- Outer body of the rear half of a 1:18 toy supercar; it covers the drive and is what a child grips to lift the 315 g toy.
- Datum: x from the centre plane, y rearward from the rear axle, z from the floor, in mm.
- Chassis: 2.3 holes at (±40.4, -64), landing at z 8.4, and at (±28, 34.5), landing at z 26; reached from below.
- Rear wheels: 33 diameter, centred at z 16.5, from x 36.5 to 47.1 on each side.
- Gearbox beneath: up to z 51.8 between y -24 and -13, within x ±15.4.
- Roof: closes down to y -25.8 and turns up 88 degrees about (y -16, z 48.8). Its two arms, at x 15.6 to 19 each side, swing past the deck's front edge at a radius of about 11.8.
- Wing: two tabs, 1.1 × 4, at (±40.1, 19.5), reaching down to z 38.4.
- Indoor use, drops; 200,000 a year.

The shell must look sharp, take drops and come off for service. ABS, injection moulded, gives a coloured, glossy surface straight from a polished mould.

- The skin is about 1.4 mm, open below, so everything draws upward without slides. The wheel arches' sides lean 3 degrees, which lets the two mould halves shut off against each other there.
- The arches leave 3 mm above the tyres.
- Four 4 mm bosses come down to the chassis's landings. Their 1.6 mm pilots are 6 mm deep for self-tapping screws from below, so no screw shows.
- The deck's top edge lies at about y -24.9. Two notches take it back to about -24.0 where the roof's arms swing past; without them the gap would shrink from about 1.7 mm to under 1 mm.
- Slots of 1.2 × 4.1 mm locate the wing's tabs with 0.05 mm a side.
- Louvres, spine, fin and side scoops are raised or hollowed along the draw, so they need no extra pieces.

The part in build123d (millimetres):

```python
"""Rear shell."""

import math
from functools import cache
from build123d import *

WALL = 1.4
DRAFT = 1
FINE = 0.6  # draft on ribs, bosses and seats
PILOT = 1.6
PILOT_DEPTH = 6
BOSS = 4
WHEEL_D = 33
AXLE = (0, WHEEL_D / 2)
RIM = 9
SUNK = 7  # seat of the screw heads in the belly
TAIL_SEAM = 26
SILL_SCREW = (40.4, -64)
TAIL_SCREW = (28, 34.5)
FLANK = {
    RIM: [(34, -85.5), (46, -71), (46.2, -52), (46.3, -49), (46.5, -10), (46.5, 17), (37.5, 38), (20, 41.5), (0, 42)],
    15.5: [(33.5, -81.5), (44.6, -69.5), (45.6, -51.5), (46.1, -48), (46.3, -10), (46.3, 17), (37.3, 37.8), (20, 41.3), (0, 41.8)],
    17.5: [(33.3, -80.5), (43, -68.5), (39, -50.5), (45.9, -47), (46.2, -10), (46.2, 17), (37.2, 37.7), (20, 41.2), (0, 41.7)],
    42: [(32.5, -61), (37.6, -51), (35.8, -39), (45.2, -35.5), (45.5, -10), (45.5, 16), (36, 36.5), (20, 40.5), (0, 41)],
    62: [(31, -54), (35.6, -43), (34.6, -31), (44.6, -27), (45, -10), (45, 15), (35, 35.5), (20, 40), (0, 40.5)],
}
HAUNCH = {
    0: [(-90, 56), (-25, 55.4), (-5, 53.5), (10, 49.8), (28, 43), (46, 35)],
    21: [(-90, 55.4), (-25, 54.8), (-5, 52.6), (10, 48.2), (28, 41.2), (46, 33.5)],
    28: [(-90, 55), (-25, 48.3), (-5, 45), (12, 42.6), (28, 39.6), (46, 32.5)],
    34: [(-90, 61), (-50, 54), (-25, 48.6), (0, 44.6), (22, 42), (46, 32)],
    36: [(-90, 42.5), (-50, 42.6), (-25, 44), (0, 44.7), (22, 42), (46, 31)],
    42: [(-90, 39), (-45, 40), (-22, 42.3), (0, 44.4), (20, 41.5), (46, 29)],
    45: [(-90, 35), (-45, 37), (-22, 40), (0, 42), (20, 38.5), (46, 27)],
    48: [(-90, 30), (-45, 32), (-22, 35), (0, 37), (20, 33), (46, 24)],
}
SHELL_EDGE = [(-80.7, 8), (-56, 42.3), (-51.5, 55), (-51, 65)]
INTAKE = [(33.4, -38, 50.8, 1.6, 1), (36.6, -36, 50, 0.8, 1), (40.5, -34, 41, 0.8, 1), (33.2, -41, 41, 1.6, 1), (33.25, -6, 44, 1.6, -5), (39, -12, 42.6, 0.8, -3)]
COCKPIT = [(0, -95), (32.1, -95), (32.1, -33.7), (20.8, -32.4), (20.1, -24.6), (13.6, -24.6), (13.6, -25.5), (0, -25.5)]
HAUNCH_VENT = [(43, -29.5), (28.5, 13), (25.5, 11), (39.6, -29.5)]
HAUNCH_BUMP = [(38.6, -3, 44.2), (38.6, 15, 42.6), (36.2, 6, 43.8), (41.2, 6, 43.6), (38.6, 6, 45.2)]
REAR_ARCH = 19.5
SPINE = [(7.5, -27, -1), (4.5, -27, 0.1), (4.5, -18, 1.3), (7.5, -18, -1), (3, 4, 1.3), (2, 19, 0.9), (3.5, 20, -1)]  # x, y, height over the deck
LOUVRES = (-18, -6, 6)
WING_Z = 55.5
WING_X = 41
WING_PEG = (WING_X - 0.9, 19.5)


def polar(centre, length, angle):
    return centre[0] + length * math.cos(math.radians(angle)), centre[1] + length * math.sin(math.radians(angle))


def heading(a, b):
    return math.degrees(math.atan2(b[1] - a[1], b[0] - a[0]))


def spot(axis, u, v, level):
    return Vector({"X": (level, u, v), "Y": (u, level, v), "Z": (u, v, level)}[axis])


def tan(angle):
    return math.tan(math.radians(angle))


def twin(half):
    """A symmetric outline from its half at +x."""
    return half + [(-x, *rest) for x, *rest in reversed(half) if x]


def box(u0, u1, v0, v1, *radius):
    return [(u0, v0, *radius), (u1, v0, *radius), (u1, v1, *radius), (u0, v1, *radius)]


def inset(points, by):
    """The outline moved inward, with mitred corners."""
    sense = math.copysign(1, sum(a[0] * b[1] - b[0] * a[1] for a, b in zip(points, points[1:] + points[:1])))
    moved = []
    for a, b, c in zip(points[-1:] + points, points, points[1:] + points[:1]):
        bend = (heading(b, c) - heading(a, b) + 180) % 360 - 180
        corner = polar(b, by / math.cos(math.radians(bend / 2)), heading(a, b) + bend / 2 + 90 * sense)
        moved.append((*corner, *(max(r - by * math.copysign(1, bend * sense), 0.4) for r in b[2:])))
    return moved


def outline(points, level, axis="Z"):
    """A closed wire through (u, v) or (u, v, corner radius)."""
    ends, edges = [], []
    for a, b, c in zip(points[-1:] + points, points, points[1:] + points[:1]):
        bend = (heading(b, c) - heading(a, b) + 180) % 360 - 180
        if len(b) > 2:
            run = b[2] * tan(abs(bend) / 2)
            crest = polar(b, run * tan(abs(bend) / 4), heading(a, b) + bend / 2 + math.copysign(90, bend))
            ends.append([polar(b, run, heading(b, a)), crest, polar(b, run, heading(b, c))])
        elif abs(bend) > 1e-6:
            ends.append([b])
    for here, after in zip(ends, ends[1:] + ends[:1]):
        if len(here) == 3:
            edges.append(Edge.make_three_point_arc(*(spot(axis, *p, level) for p in here)))
        edges.append(Edge.make_line(spot(axis, *here[-1], level), spot(axis, *after[0], level)))
    return Wire(edges)


def prism(points, start, end, axis="Z", draft=DRAFT):
    """The outline at level start, extruded to level end; its sides lean in by the draft."""
    way = spot(axis, 0, 0, end - start)
    solid = Solid.extrude(Face(outline(points, start, axis)), way)
    if not draft:
        return solid
    sides = [f for f in solid.faces() if abs(f.normal_at().dot(way.normalized())) < 0.5]
    return solid.draft(sides, Plane(spot(axis, 0, 0, start), z_dir=way), draft)


def rod(at, d, start, end, axis="Z", draft=0):
    """A round boss or hole, d across at level start; it narrows toward level end by the draft."""
    plane, length = Plane(spot(axis, *at, start), z_dir=spot(axis, 0, 0, end - start)), abs(end - start)
    return Solid.make_cone(d / 2, d / 2 - length * tan(draft), length, plane) if draft else Solid.make_cylinder(d / 2, length, plane)


def post(at, d, tip, root, axis="Z"):
    """A drafted boss, d across at its tip."""
    return rod(at, d, tip, root, axis, -FINE)


def bore(at, d, mouth, floor, axis="Z", draft=0):
    """A hole with a lead-in at its mouth."""
    way = math.copysign(1, floor - mouth)
    return rod(at, d, mouth, floor, axis, draft) + rod(at, d + 0.6, mouth - 0.05 * way, mouth + 0.3 * way, axis, 45)


def pilot(at, mouth, floor, axis="Z"):
    """The drafted hole in which a screw forms its thread."""
    return bore(at, PILOT + 0.06, mouth, floor, axis, FINE)


def stack(plans, axis="Z"):
    """A ruled loft through outlines, {level: points}."""
    return Solid.make_loft([outline(points, level, axis) for level, points in plans.items()], ruled=True)


def facets(points):
    return ConvexPolyhedron(points, mode=Mode.PRIVATE).solid()


def both(*solids):
    """Each solid and its mirror image across the centre plane."""
    return [s for solid in solids for s in (solid, solid.mirror(Plane.YZ))]


def cut(*solids):
    add(list(solids), mode=Mode.SUBTRACT)


def arch(y, z, radius):
    """The room for a pair of wheels; its sides run straight down, with the 3 degrees that a shut-off needs."""
    return prism([(y - radius - 1, 0), (y - radius + 1, z + radius, radius - 0.4), (y + radius - 1, z + radius, radius - 0.4), (y + radius + 1, 0)], -60, 60, "X", 0)


def panel(profiles, bottom, shift=(0, 0, 0), flank=34):
    """A creased body panel, lofted across the car through curved profiles; with shift, the room under it."""
    wires = []
    for station in sorted({side * x for x in profiles for side in (1, -1)}):
        x = station - math.copysign(shift[0] * min(1, (station / flank) ** 2), station)
        place = lambda y, z: Vector(x * (1 - (z - bottom) * tan(DRAFT) / flank), y + shift[1], z - shift[2])
        rows = profiles[abs(station)]
        top = [place(y, z) for y, z in rows]
        front, rear = place(rows[0][0] - (rows[0][1] - bottom) * tan(2 * DRAFT), bottom), place(rows[-1][0], bottom)
        wires.append(Wire([Edge.make_spline(top), Edge.make_line(top[-1], rear), Edge.make_line(rear, front), Edge.make_line(front, top[0])]))
    return Solid.make_loft(wires, ruled=True)


@cache
def rear_body(wall=0.0):
    """The rear shell's outside; with a wall, the room under it."""
    flank = stack({z - wall * (1 if z < 20 else 0): inset(twin(half), wall) for z, half in FLANK.items()})
    return flank & panel(HAUNCH, 0, (wall, 0, 1.1 * wall))


def deck_z(y):
    """Height of the deck's middle."""
    rows = HAUNCH[0]
    return next(a[1] + (b[1] - a[1]) * (y - a[0]) / (b[0] - a[0]) for a, b in zip(rows, rows[1:]) if y <= b[0])


def wing_tab(play):
    return box(WING_PEG[0] - 0.55 - play, WING_PEG[0] + 0.55 + play, WING_PEG[1] - 2 - play, WING_PEG[1] + 2 + play)


intake = lambda wall: facets([(x - inward * wall, y + rearward * wall, z - wall) for x, y, z, inward, rearward in INTAKE])
with BuildPart() as shell:
    add(rear_body())
    cut(*(vent - rear_body(0.35) for vent in both(prism(HAUNCH_VENT, 38, 60, draft=0))))
    add(both(intake(0), facets(HAUNCH_BUMP)))
    # spine, fin and louvres of the engine deck
    add(facets([(side * x, y, deck_z(y) + dz) for side in (1, -1) for x, y, dz in SPINE]))
    add(prism([(-17, 53), (-16, WING_Z), (20.5, WING_Z), (20.9, 44)], -1, 1, "X", 0) & prism(box(-0.8, 0.8, -20, 30), 43, 57))
    for y in LOUVRES:
        add(both(facets([(x, y + dy, deck_z(y + dy) - x / 14 + dz) for x, lead in ((8, 7), (18, 0)) for dy, dz in ((lead, -0.3), (lead + 8, 1.3), (lead + 8.6, -0.6), (lead, -0.7))])))
    cut(rear_body(WALL), *both(intake(WALL)))
    cut(prism(SHELL_EDGE + [(-95, 65), (-95, 8)], -50, 50, "X", 0), prism(twin(COCKPIT), 0, 70, draft=-FINE))
    cut(arch(*AXLE, REAR_ARCH), prism(box(0, 50, 0, TAIL_SEAM + 0.1), -50, 50, "X", 0))
    # screw bosses, and sockets for the wing
    add([s & rear_body(0.6) for s in both(post(TAIL_SCREW, BOSS, TAIL_SEAM, 50), post(SILL_SCREW, BOSS, SUNK + WALL, 40))] + both(post(SILL_SCREW, BOSS, SUNK + WALL, RIM + 0.5)))
    cut(*both(pilot(TAIL_SCREW, TAIL_SEAM, TAIL_SEAM + PILOT_DEPTH), pilot(SILL_SCREW, SUNK + WALL, SUNK + WALL + PILOT_DEPTH), prism(wing_tab(0.05), 30, 50, draft=0)))

result = shell.part
```
